- Lies between a steel vice jaw and a knife blade, so that a tapered blade is pressed flat against the fixed face opposite.
- Carried by the jaw's flat face, 30 mm wide and 43 mm high. Datum: the clamping screw's axis, 26 mm above the face's lower edge.
- From the opposite wall the tip of a 4 mm rest screw stands out 2.2 mm, either 11 mm below the axis or 6 mm above it. The jaw must still close on a blade 1 mm thick.
- The jaw face opens to 15 mm from the opposite wall, and at least 10 mm must stay free for putting the blade in.
- Clamping force up to 600 N; the narrowest blades touch only a band 9 mm high.
- Oily or damp blades, abrasive dust.
- 120 pieces a year, and no moulds.

A blade's two sides aren't parallel, so something has to give on one of them. I use 3 mm nitrile rubber, which stands oil and leaves 12 mm for the blade. On the narrowest blade 600 N bears on 9 x 30 = 270 mm², or 2.2 MPa, so I choose a hard grade, 70 Shore A. How it lasts at that pressure has to be tried.

The pad covers the whole 30 x 43 mm face. Two 5 mm holes, 11 mm below the screw axis and 6 mm above it, let the rest screw's tip in. Without them the tip would meet rubber before the jaw reached a 1 mm blade.

Flat sheet needs no mould: the outline and both holes are laser cut together, and the pad is glued to the jaw.

CAD program (CadQuery, mm):

```python
"""Jaw pad."""

import cadquery as cq

VICE_W = 30
VICE_ZS = (-10, 56)
THROAT_Z = 12
THUMB_Z = 39
JAW_LIFT = 1
JAW_PAD_T, JAW_PAD_HOLE = 3, 5  # the pad takes up the blade's taper and lays it flat on the fixed jaw
REST_ZS = (28, 45)  # the spine lies on a rest screw in one of these holes (blades 15 to 51 wide) or on the throat's floor (52 to 72)

JAW_ZS = (THROAT_Z + JAW_LIFT - THUMB_Z, VICE_ZS[1] - THUMB_Z)

holes = (
    cq.Workplane("XZ")
    .pushPoints([(0, z - THUMB_Z) for z in REST_ZS])
    .circle(JAW_PAD_HOLE / 2)
    .extrude(-JAW_PAD_T)
)

pad = (
    cq.Workplane("XY", origin=(0, 0, JAW_ZS[0]))
    .box(VICE_W, JAW_PAD_T, JAW_ZS[1] - JAW_ZS[0], centered=(True, False, False))
    .cut(holes)
)

result = pad
```
